A radio in a closed drone box turns 4 W into heat, which has to get out through the rear wall. Measure from the radio's flat underside and the wall's outer face. The radio is 42 wide and lies from 4.5 to 30.5 mm inside that face; two M2 screws come down through it at x = ±12, 12.5 inside. The wall is 2 thick and can be slotted below the radio. Above that slot it has seven vents, 3.2 wide at a pitch of 5.2, that blow the box's air outward between 2 and 11 mm above the underside. Battery packs overhang the outside 15.2 above the underside, and screw heads begin 4 below it. Inside, the flanges of the battery inlets begin 3.3 below it, and the radio's frame leaves a width of 39.9 free up to 25 mm from the wall's outer face. Air is at up to 35 °C, and 100 are built a year.

Heat must travel sideways before it meets moving air, so the piece is a thick tongue that ends in fins. It is sawn from a finned 6063 profile, 37.9 wide. The fins are milled off the 24 mm that go inside, and the piece is anodised black.

The base is 3 mm thick, and so clears the inlets' flanges by 0.3. Carrying 4 W about 25 mm through 37.9 × 3 mm drops only some 4 K. Eight fins, 1.5 thick and 11 high, stand at the vents' pitch of 5.2, so each vent blows into a gap of 3.7. They are 22 long and end 4.2 mm under the packs. The outside part has about 60 cm² of surface.

Two M2 threads cut straight through the base draw the tongue up against the radio, with thermal paste between. The radio's temperature is still to be measured.

The part in CadQuery (millimetres):

```python
"""Radio sink. Its tongue is screwed under the radio with thermal paste, and leads the heat through the rear wall to the fins.

The origin is in the middle of the tongue's inner end, on the base's underside; x points out of the box and y across it.
The radio's underside is at z = 3, and the wall's outer face at x = 23.8.
"""

import cadquery as cq

PLAY = 0.2  # between the fins and the wall
BOX_HALF = 47.5
SINK_FINS, SINK_FIN, SINK_PITCH, SINK_FIN_H, SINK_FIN_LENGTH = 8, 1.5, 5.2, 11, 22  # the radio's heat sink, behind the rear wall
SINK_BASE, SINK_TONGUE, SINK_SCREW_X, SINK_SCREW_Y = 3, 24, 12, 35
SINK_WIDTH, SINK_LENGTH = (SINK_FINS - 1) * SINK_PITCH + SINK_FIN, SINK_TONGUE + SINK_FIN_LENGTH
SIDES = (1, -1)

SINK_AT = BOX_HALF + PLAY - SINK_TONGUE
SINK_HOLES = [(SINK_SCREW_Y - SINK_AT, -i * SINK_SCREW_X) for i in SIDES]


def sink_section():
    """The corners of the finned profile, across and up."""
    half, top = SINK_WIDTH / 2, SINK_BASE + SINK_FIN_H
    gaps = [half - SINK_FIN - k * SINK_PITCH for k in range(SINK_FINS - 1)]
    comb = [(y - wide, z) for y in gaps for wide, z in ((0, top), (0, SINK_BASE), (SINK_PITCH - SINK_FIN, SINK_BASE), (SINK_PITCH - SINK_FIN, top))]
    return [(-half, 0), (half, 0), (half, top), *comb, (-half, top)]


base_top = cq.Workplane("XY", origin=(0, 0, SINK_BASE))

sink = (
    cq.Workplane("YZ")
    .polyline(sink_section())
    .close()
    .extrude(SINK_LENGTH)
    .cut(base_top.box(SINK_TONGUE, SINK_WIDTH, SINK_FIN_H, centered=(False, True, False)))
    .copyWorkplane(base_top)
    .pushPoints(SINK_HOLES)
    .hole(2, SINK_BASE)
)

result = sink
```
